The elbow of a painting robot has a service opening at its rear, through which the cables and a motor are reached. This part closes it.

Datum: centre of the opening's flat rim, x along its 96 mm side.

- The rim is 96 × 108 mm outside, with 15 mm corners, and about 6.5 mm wide.
- Six M4 threads, 9 mm deep, at (±39, ±45) and (−15, ±48).
- A rubber gasket lies between, 0.8 mm thick when squeezed.
- Air inside reaches 0.15 bar above the booth.
- Outside: paint mist, and wiping with thinner.
- It comes off for service. 400 a year.

The pressure is a small load: 0.096 × 0.108 m × 15 kPa = 156 N, or 26 N a screw. What matters is an even squeeze on the gasket and a surface that wipes clean.

I sand-cast it in A356 as a shallow pillow, 23 mm high with a 4 mm wall. The top itself is flat over about 68 × 80 mm, but the curved shoulder round it makes the cover stiffer than a flat lid and leaves no sharp outer corners. A 4 mm high bead runs round the foot. Only the sealing face, about 7 mm wide, is milled flat.

Each screw passes through a boss that stands on the sealing face, so tightening it does not bend the dome. The 8 mm wide counterbores leave 8 mm under the heads, and M4 × 16 screws then reach 7 mm into the elbow. The counterbores will catch some paint. Round ones would also break through the steep side of the dome, which at 9.2 mm height is only 3.5 mm from the screw's axis, and leave thin, sharp edges where the cover is wiped. So each runs straight out through the side as a slot. Its edges are then nearly square, and they are rounded by about 0.5 mm before painting. The outside is painted last, with the counterbore floors masked: the gasket insulates the cover, so only bare metal under the screw heads earths it, and a charge from wiping could light the thinner's vapour. The screws are blue too, so they are painted only on top of their heads and stay bare beneath them and on the thread.

The model, in FreeCAD:

```python
"""Elbow cover. z = 0 is its own sealing face, which lies 0.8 mm outside the opening's rim."""

import math
import FreeCAD as App
import Part
from FreeCAD import Vector

Z = Vector(0, 0, 1)


def corners(x, y):
    return [(x, y), (-x, y), (-x, -y), (x, -y)]


DRAFT = 1.5
CLEAR = {3: 3.4, 4: 4.5, 5: 5.5, 6: 6.6}
COVER_BEAD = 4
COVER_STEP = 1.5
BOX_HALF = 54
BOX_EDGE = 14
LID_LENGTH = 96
LID_SCREWS = [*corners(39, 45), (-15, 48), (-15, -48)]
LID_SLOTS = [*corners(45, 51), (-15, 54), (-15, -54)]  # the middle of each screw's counterbore, a slot that runs out through the side
HEIGHT = 23
EDGE = 13
WALL = 4
SCREW = 4
SEAT = 8
COUNTERBORE = 8


def slope(length, angle=DRAFT):
    return length * math.tan(math.radians(angle))


def rounded_rectangle(length, width, radius, z):
    centres = corners(length / 2 - radius, width / 2 - radius)
    arcs = [Part.makeCircle(radius, Vector(x, y, z), Z, 90 * i, 90 * i + 90) for i, (x, y) in enumerate(centres)]
    edges = []
    for arc, following in zip(arcs, [*arcs[1:], arcs[0]]):
        start = arc.valueAt(arc.LastParameter)
        end = following.valueAt(following.FirstParameter)
        edges += [arc, Part.LineSegment(start, end).toShape()]
    return Part.Wire(edges)


def lid_outline(inset, z):
    return rounded_rectangle(LID_LENGTH - 2 * inset, 2 * (BOX_HALF - inset), BOX_EDGE + 1 - inset / 2, z)


def crown(inset, edge, start, top):
    """A pillow over an outline, its edge a quarter ellipse."""
    angles = [math.radians(a) for a in (0, 18, 36, 54, 70, 84)]
    rise = (top - start) / math.sin(angles[-1])
    sections = [lid_outline(inset + edge * (1 - math.cos(a)) + slope(rise * math.sin(a), 2 * DRAFT), start + rise * math.sin(a)) for a in angles]
    return Part.makeLoft(sections, True, False, False, 8)


def cover_room():
    room = crown(COVER_STEP + WALL + 1, EDGE - WALL, -COVER_BEAD, HEIGHT - WALL)
    r = COUNTERBORE / 2 + 3
    posts = []
    for x, y in LID_SCREWS:
        post = Part.makeCone(r - slope(2 * COVER_BEAD, 2 * DRAFT), r + slope(HEIGHT, 2 * DRAFT), HEIGHT + 2 * COVER_BEAD, Vector(x, y, -2 * COVER_BEAD))
        # The seam faces outwards, inside the wall
        post.rotate(Vector(x, y, 0), Z, math.degrees(math.atan2(y, x)))
        posts.append(post)
    return room.cut(posts)


def cover_skin():
    inset = slope(COVER_BEAD)
    bottom = lid_outline(0, 0)
    top = rounded_rectangle(LID_LENGTH - 2 * inset, 2 * (BOX_HALF - inset), BOX_EDGE + 1 - inset, COVER_BEAD)
    bead = Part.makeLoft([bottom, top], True, True)
    bead = bead.makeFillet(1, [e for e in bead.Edges if e.CenterOfMass.z > COVER_BEAD - 0.01])
    return bead.fuse(crown(COVER_STEP, EDGE, COVER_BEAD - 1, HEIGHT))


def slot(middle, spot, width):
    """A slot about its middle, with one end's centre on the spot."""
    middle, near = Vector(*middle, SEAT), Vector(*spot, SEAT)
    far = middle * 2 - near
    along = (far - near).normalize() * (width / 2)
    across = Vector(-along.y, along.x, 0)
    return Part.Wire([
        Part.LineSegment(far + across, near + across).toShape(),
        Part.Arc(near + across, near - along, near - across).toShape(),
        Part.LineSegment(near - across, far - across).toShape(),
        Part.Arc(far - across, far + along, far + across).toShape(),
    ])


cover = cover_skin().cut(cover_room())

# Counterbores: their edges are rounded by 0.5 before painting, and their floors stay bare, to earth the cover
slots = [Part.Face(slot(middle, spot, COUNTERBORE)).extrude(Z * (HEIGHT - SEAT)) for middle, spot in zip(LID_SLOTS, LID_SCREWS)]
cover = cover.cut(slots)

# Screw holes
screw_holes = [Part.makeCylinder(CLEAR[SCREW] / 2, SEAT + 0.5, Vector(x, y, -0.5)) for x, y in LID_SCREWS]
cover = cover.cut(screw_holes)

result = cover
Part.show(result)
```
